Five joints in a robot turn on identical sleeves, each held by an M5 screw through its bore; that makes 200 a year. Three are in the elbow's linkage, where the sleeve stands between two cheeks 9 mm apart and an eye with an 8 mm bore swings on it. The eyes are 7.94 mm wide (anodised aluminium) or 8.8 mm wide (stainless steel), and the worst load is 2.0 kN on a 7.94 mm eye. The other two carry a 0.2 kg camera: there the sleeve reaches from the face of the camera's sprocket or clamp through an 8 mm hole in an anodised aluminium upright, whose outer face is 8.5 mm away, to a washer. All movements are slow, the robot works in rain, and no screw may pinch a joint when it is tightened.

The length prevents the pinching. At 9 mm the sleeve fills the gap between the cheeks, so the screw clamps cheeks and sleeve together, and the widest eye keeps 0.2 mm of play. At the camera the same length stands 0.5 mm proud of the upright, and the washer stops on the sleeve.

Outside, 7.95 mm gives a running fit in the 8 mm bores. Inside, 5.1 mm clears the M5 screw and leaves a wall of 1.4 mm.

The worst pressure is 2000 N / (7.95 x 7.94 mm) = 32 MPa at slow swing. Phosphor bronze bears that, resists rain, and runs well against stainless steel. Bare aluminium would wear on it, and in rain corrode beside it, so the aluminium bores must keep their anodising, and every sleeve goes in with water-resistant grease. The piece is plain and round, so it is turned from bar, with both outer edges chamfered to enter the eyes.

CAD program (CadQuery, mm):

```python
"""Pivot sleeve."""

import cadquery as cq

LEAD_IN = 0.4
PLAY = 0.05  # running fits: off the shaft
FORK_GAP = 9
SLEEVE_D = 8

result = (
    cq.Workplane("XY")
    .circle((SLEEVE_D - PLAY) / 2)
    .circle(5.1 / 2)
    .extrude(FORK_GAP)
    .faces("<Z or >Z")
    .edges()
    .chamfer(LEAD_IN)
)
```
